- Job: meets the edge of a rack post, so that post and locking pin together stop an arm from rolling. It travels with the jaw that carries the pin.
- Datum: x from the arm's hinge, z outward. The jaw's inner face lies at z = 3, then bends 60 degrees outward at a 5 mm inside radius into a flange.
- The post's edge must be met 6.08 mm short of the pin's axis, measured along the flange.
- The jaw gap must still close to 1.5 mm.
- A clamping stud with a hexagon neck, 8.1 mm across flats, stands at x = 410, one corner pointing outward along x. An 8.3 mm wide slot in the arm leads from it to the arm's end, which comes as near as x = 421.8.
- Load: 1.53 kN along the flange toward the bend, 18.5 mm off centre.
- Damp vans; 4,000 a year.

The gap has to close to 1.5 mm, so that is the thickest this part can be. It is cut from 1.5 mm stainless 420 and hardened to 48 HRC for the 1.53 kN on its edge.

The load should go mainly into solid neighbours, not into the bond. The lip is bent to nest in the jaw's own bend: 3.5 mm inside radius, 5 mm outside. There the push splits. About 1.32 kN presses on the jaw's plate, and 1.53 kN x cos 60° = 0.76 kN acts back along the arm. An 8 mm tongue takes this second part through the arm's slot to the stud, where a V notch fits the hexagon's corner. As the push is off centre, the bond and the tongue in its slot must also keep the lip from turning; that is to be tested.

The body is 40 mm high, so it reaches the post well above and below the pin. It starts at x = 422.2, clear of the arm. After laser cutting, bending and hardening, the edge that meets the post is ground, as its distance from the pin sets the play. The part is then blackened.

The model, in CadQuery:

```python
"""Lip."""

from math import cos, radians, sin, tan
import cadquery as cq

RACK_HOLES, RACK_CLEAR, RACK_SQUARE = 465.1, 450, 9.5  # EIA-310
RACK_LAND = (RACK_HOLES - RACK_CLEAR - RACK_SQUARE) / 2  # from a post's edge to its square holes
BEND = 60  # jaw flanges; they lie in one plane with the arms 60 apart
SIN, COS = sin(radians(BEND)), cos(radians(BEND))
JAW_T = 3
JAW_H = 40
JAW_X = 433  # heel of the sliding jaw, from which places on the flanges count
JAW_R = 5  # hardening stainless wants a wide bend
PIN_AT = RACK_HOLES / 2 - JAW_X * COS
STUD_X = (347, 410)
STUD_AF = 8.1
STUD_CORNER = STUD_AF / 2 / cos(radians(30))
ARM_END = 421  # between the jaws, where the lip takes over
BORE_D = 6.5
PIN_PLAY = 0.05
PIN_D = BORE_D - PIN_PLAY
LIP_T, LIP_X, TONGUE_W = 1.5, ARM_END + 1.2, 8  # its tongue butts on the outer stud
LIP_TO_PIN = RACK_LAND + PIN_D / 2 + PIN_PLAY
LIP_R = JAW_R - LIP_T  # inside of the bend
LIP_CORNER = 0.5

# The bent end lies behind the sliding jaw's outer face
TIP_START = JAW_X + (JAW_T * COS - JAW_T) / SIN - (LIP_R + LIP_T) * tan(radians(BEND / 2))
TIP_ROOT = (TIP_START - JAW_X) * COS + (JAW_T + LIP_R + LIP_T) * SIN
TIP_REACH = PIN_AT - LIP_TO_PIN


def on_bend(radius, angle):
    """A point (x, z) on the bend, `angle` from its start."""
    return (TIP_START + radius * sin(radians(angle)),
            JAW_T + LIP_T + LIP_R - radius * cos(radians(angle)))


def bent_tip():
    length = TIP_REACH - TIP_ROOT
    outer = LIP_R + LIP_T
    return (
        cq.Workplane("XZ")
        .moveTo(*on_bend(outer, 0))
        .threePointArc(on_bend(outer, BEND / 2), on_bend(outer, BEND))
        .line(length * COS, length * SIN)
        .line(-LIP_T * SIN, LIP_T * COS)
        .lineTo(*on_bend(LIP_R, BEND))
        .threePointArc(on_bend(LIP_R, BEND / 2), on_bend(LIP_R, 0))
        .close()
        .extrude(JAW_H / 2, both=True)
        .faces(cq.selectors.DirectionMinMaxSelector(cq.Vector(COS, 0, SIN)))
        .edges("not |Y")
        .fillet(LIP_CORNER)
    )


def lip_plate():
    """The notch in its tongue fits a corner of the stud's neck."""
    notch = STUD_X[1] + STUD_CORNER
    upper = [(notch - TONGUE_W / 2 * tan(radians(30)), TONGUE_W / 2),
             (LIP_X, TONGUE_W / 2), (LIP_X, JAW_H / 2), (TIP_START, JAW_H / 2)]
    lower = [(x, -y) for x, y in upper]
    return (
        cq.Workplane("XY", origin=(0, 0, JAW_T))
        .polyline([(notch, 0)] + lower + upper[::-1])
        .close()
        .extrude(LIP_T)
        # the tongue's tips and both ends of the shoulders
        .edges("|Z")
        .edges("<X or >>X[-2]")
        .fillet(LIP_CORNER)
    )


result = lip_plate().union(bent_tip())
```
